- The face side of a robot's head. It carries a dark window and hides lights and a camera.
- Datum: the ears' axis, in the upright plane where this shell meets the rear one.
- Shared rim: half width 119 at 4 up, 80 at 94 up, 89 at 88 down; it ends 126 up and 127 down.
- Window: 2 mm thick, curved with the face, 182 wide, from 110 down to 79 up, to lie flush.
- A frame plate's front face lies 30 ahead of the datum, with screw holes at ±53, 96 up, and ±84, 72 down. Screws come from behind.
- The camera's 12 mm barrel ends 86 ahead, 91 up. A light diffuser, 116 x 150, reaches 87 ahead, centred 16 down.
- Ear discs of 118 diameter sit on the axis. A 76 mm neck tube enters from below.
- 200 a year, for five years.

The shell needs a stepped seat for the window, four bosses and a fitted rim, so it is moulded in ABS with a 2.5 mm wall.

The window lies in a rebate 2.2 mm deep: its own 2 mm and 0.2 of glue. A ledge about 6 mm wide and 1.8 mm thick carries it from behind. The rebate's walls flare outward, so the tool draws straight to the front.

At the rim the inner part of the wall runs on as a 3 mm tongue. It lines the two shells up and keeps the lights from shining through the seam.

Four bosses reach back to the frame plate, with 3.4 mm cored holes for thread-forming screws, so no screw shows on the face. All four holes end 10 mm behind the skin, measured along the hole. The brow slopes so steeply that with 5 mm the upper two would leave only about 0.9 mm of wall at their ends, where it should be 2.5; with 10 mm they leave about 2.8, and are 26 mm deep. The camera looks out through a flared hole, about 15 mm wide at the skin. Ear and neck openings leave 0.5 and 2 mm round their neighbours.

CAD program (build123d, mm):

```python
"""Head front. Heights count from the robot's floor, so the ears' axis lies at z = 1424; the shells meet at y = 0, and the face looks toward -y."""

import functools
import math
from build123d import *

HEAD = ((1297, 3, -4, 3, 2), (1298, 21, -33, 20, 2), (1303, 45, -68, 42, 2), (1315, 68, -96, 62, 2), (1336, 89, -114, 81, 2.05), (1375, 110, -127, 102, 2.1),
        (1428, 119, -132, 114, 2.1), (1455, 116, -129, 112, 2.1), (1478, 108, -121, 105, 2.1), (1499, 96, -109, 94, 2.05), (1518, 80, -91, 78, 2.05),
        (1534, 59, -67, 57, 2), (1543, 39, -44, 38, 2), (1548, 21, -24, 20, 2), (1550, 3, -3, 3, 2))
SECTIONS = 24  # sections in each loft
WALL = 2.5  # moulded shells
VISOR_WALL = 2
DRAFT = 1.5
SEAM = 0.2  # each shell stands this far off the parting
LAP = 3
BOND = 0.2  # glue line
GAP = 0.6  # round the window
VISOR = ((0, 1314), (36, 1319), (65, 1340), (85, 1379), (91, 1428), (79, 1475), (46, 1497), (0, 1503))
EAR_Z = 1424
EAR_D = 118
CAMERA_Z, LENS_D = 1515, 12
NECK_D = 76
PILOT = 3.4
SIDES = (1, -1)  # left, right


def both(*points):
    """The points and their mirror images across x = 0."""
    return [(side * x, *rest) for x, *rest in points for side in SIDES]


HEAD_FRAME_Y = -30
BROW_BOSSES = both((53, 1520))
JAW_BOSSES = both((84, 1352))
UP = (0, 0, 1)
FRONT = (0, -1, 0)


def aim(at, way=UP):
    """The place at a point whose z points that way; x stays x, or else is y."""
    return Plane(at, x_dir=(0, 1, 0) if way[0] else (1, 0, 0), z_dir=way).location


def facing(y):
    """The plane of a front view at that y: its sketches have x and z, and extrude toward the front."""
    return Plane.XZ.offset(-y)


def pin(at, way, d, length, draft=DRAFT):
    """A drafted boss or core pin that widens from its tip."""
    return Solid.make_cone(d / 2, d / 2 + length * math.tan(math.radians(draft)), length, Plane(aim(at, way)))


@functools.cache
def row_curve(rows):
    """Steps between the rows and slopes at them, for curves that pass through all rows and never overshoot."""
    steps = [math.hypot(b[0] - a[0], max(abs(v - u) for u, v in zip(a[1:4], b[1:4]))) for a, b in zip(rows, rows[1:])]
    rates = [[(v - u) / step for u, v in zip(a, b)] for a, b, step in zip(rows, rows[1:], steps)]
    slopes = [rates[0], *([2 * p * q / (p + q) if p * q > 0 else 0 for p, q in zip(a, b)] for a, b in zip(rates, rates[1:])), rates[-1]]
    return steps, slopes


def row_at(rows, share):
    steps, slopes = row_curve(rows)
    along, k = share * sum(steps), 0
    while k < len(steps) - 1 and along > steps[k]:
        along, k = along - steps[k], k + 1
    t, step = along / steps[k], steps[k]
    return [(1 + 2 * t) * (1 - t) ** 2 * a + t * (1 - t) ** 2 * step * p + t * t * (3 - 2 * t) * b + t * t * (t - 1) * step * q
            for a, b, p, q in zip(rows[k], rows[k + 1], slopes[k], slopes[k + 1])]


def skin_point(rows, share, turn, wall=0):
    """A point of the skin, at a share of its length and a turn from +x toward +y; with wall, that far inside it."""
    if wall:
        rise = skin_point(rows, share + 0.01, turn) - skin_point(rows, share - 0.01, turn)
        run = skin_point(rows, share, turn + 3) - skin_point(rows, share, turn - 3)
        return skin_point(rows, share, turn) - run.cross(rise).normalized() * wall
    z, half, front, back, fullness = row_at(rows, share)
    c, s = math.cos(math.radians(turn)), math.sin(math.radians(turn))
    reach = (abs(c) ** fullness + abs(s) ** fullness) ** (-1 / fullness)
    return Vector(half * reach * c, (back if s > 0 else -front) * reach * s, z)


def share_at(rows, z):
    low, high = 0, 1
    for _ in range(30):
        middle = (low + high) / 2
        low, high = (middle, high) if row_at(rows, middle)[0] < z else (low, middle)
    return low


def skin_depth(rows, x, z, side):
    """How far the skin lies from the parting at x and z, toward the front (-1) or the back (1)."""
    _, half, front, back, fullness = row_at(rows, share_at(rows, z))
    return (back if side > 0 else -front) * max(1 - abs(x / half) ** fullness, 0) ** (1 / fullness)


@functools.cache
def body(rows, wall=0):
    """The smooth solid through the rows; with wall, the room inside it, or if negative a coat round it."""
    turns, wires = [15 * j for j in range(24)], []
    for k in range(SECTIONS):
        share = k / (SECTIONS - 1)
        z, half = row_at(rows, share)[:2]
        if k in (0, SECTIONS - 1) and half < 5:  # a tip keeps its wall
            points = [skin_point(rows, share, turn) + Vector(0, 0, -wall if k else wall) for turn in turns]
        else:
            points = [skin_point(rows, share, turn, wall) for turn in turns]
        if k in (0, SECTIONS - 1) and half >= 5:  # a wide end is level and open
            rises = [skin_point(rows, share + 0.01, turn) - skin_point(rows, share - 0.01, turn) for turn in turns]
            points = [point + rise * ((z - point.Z) / rise.Z) for point, rise in zip(points, rises)]
        rear, front = points[:13], points[12:] + points[:1]
        lean = math.tan(math.radians(DRAFT))  # both halves lean in from the parting
        wires.append(Wire([Edge.make_spline(arc, [Vector(-way * lean, way, 0) * abs(arc[1].Y), Vector(-way * lean, -way, 0) * abs(arc[1].Y)], parameters=list(range(13)), scale=False)
                           for way, arc in ((1, level(rear)), (-1, level(front)))]))
    return Solid.make_loft(wires)


def level(arc):
    """The arc with both ends on the parting."""
    return [Vector(arc[0].X, 0, arc[0].Z), *arc[1:-1], Vector(arc[-1].X, 0, arc[-1].Z)]


def half_space(side, bottom=0, top=1600, seam=SEAM):
    """What a front (-1) or rear (1) shell may fill."""
    return Solid.make_box(800, 400, top - bottom, Plane((-400, seam if side > 0 else -400 - seam, bottom)))


def lap_core(rows, wall, length):
    """What lies that far inside the skin at a front shell's rim, drawn out to the back."""
    return Solid.extrude((body(rows, wall) & half_space(-1)).faces().sort_by(Axis.Y)[-1], (0, length, 0))


def tongues(shell, rows):
    """The inner half of a front shell's wall runs on into the rear shell."""
    rims = shell.faces().filter_by(Plane.XZ).group_by(Axis.Y)[-1]
    return [Solid.extrude(rim, (0, LAP, 0)) & lap_core(rows, (WALL + SEAM) / 2, LAP) for rim in rims]


def outline(half, grow=0):
    """A smooth symmetric face through the points of its half."""
    points = [Vector(x, y) for x, y in (*half, *((-x, y) for x, y in half[-2:0:-1]))]
    normals = [(b - a).normalized().cross(Vector(UP)) for a, b in zip(points[-1:] + points, points[1:] + points[:1])]
    return Face(Wire([Edge.make_spline([point + normal * grow for point, normal in zip(points, normals)], periodic=True)]))


def between(first, y0, second, y1):
    """The ruled solid from one front-view face at y0 to another at y1."""
    return Solid.make_loft([(facing(y0) * first).outer_wire(), (facing(y1) * second).outer_wire()], ruled=True)


def bosses(places, side):
    return [pin(place, (0, side, 0), 8.4, 80, 0.6) for place in places]


def pilots(rows, places, side, floor=5):
    """Cored holes for thread-forming screws; they end short of the skin by the floor, measured along the hole."""
    depths = [skin_depth(rows, x, z, side) - side * y - floor for x, y, z in places]
    return [pin(place, (0, side, 0), PILOT, depth, -0.55) for place, depth in zip(places, depths)]


BROW_POINTS, JAW_POINTS = ([(x, HEAD_FRAME_Y, z) for x, z in points] for points in (BROW_BOSSES, JAW_BOSSES))
REBATE, LEDGE = VISOR_WALL + BOND, 6


def head_openings(side):
    cutters = [Solid.make_cylinder(EAR_D / 2 + 0.5, 60, Plane(aim((way * 85, 0, EAR_Z), (way, 0, 0)))) for way in SIDES]
    cutters.append(Solid.make_cylinder(NECK_D / 2 + 2, 30, Plane(aim((0, 0, 1285)))))
    if side < 0:
        cutters += [between(outline(VISOR, -LEDGE - 2), -40, outline(VISOR, 2 - LEDGE), -140), pin((0, -70, CAMERA_Z), FRONT, LENS_D + 0.6, 40, 3)]
    return cutters


def visor_rebate(more=0):
    """Its wall flares out from the head's middle."""
    rim = [(x, z, skin_depth(HEAD, x, z, -1) - 2 * REBATE) for x, z in VISOR]
    near, far = (outline([(x * y / depth, EAR_Z + (z - EAR_Z) * y / depth) for x, z, depth in rim], (GAP + more) * y / 90) for y in (40, 140))
    return between(near, -40, far, -140) - body(HEAD, REBATE + more)


ledge = between(outline(VISOR, 2), -20, outline(VISOR, 5), -140) - body(HEAD, REBATE + 1.8)
with BuildPart() as shell:
    add(body(HEAD))
    add(half_space(-1), mode=Mode.INTERSECT)
    add(body(HEAD, WALL).cut(ledge).cut(*bosses(BROW_POINTS + JAW_POINTS, -1)), mode=Mode.SUBTRACT)
    for cutter in (*head_openings(-1), visor_rebate(), pilots(HEAD, BROW_POINTS + JAW_POINTS, -1, 10)):  # a floor of 5 would leave 0.9 of wall at the steep brow
        add(cutter, mode=Mode.SUBTRACT)
    add(tongues(shell, HEAD))

result = shell.part
```
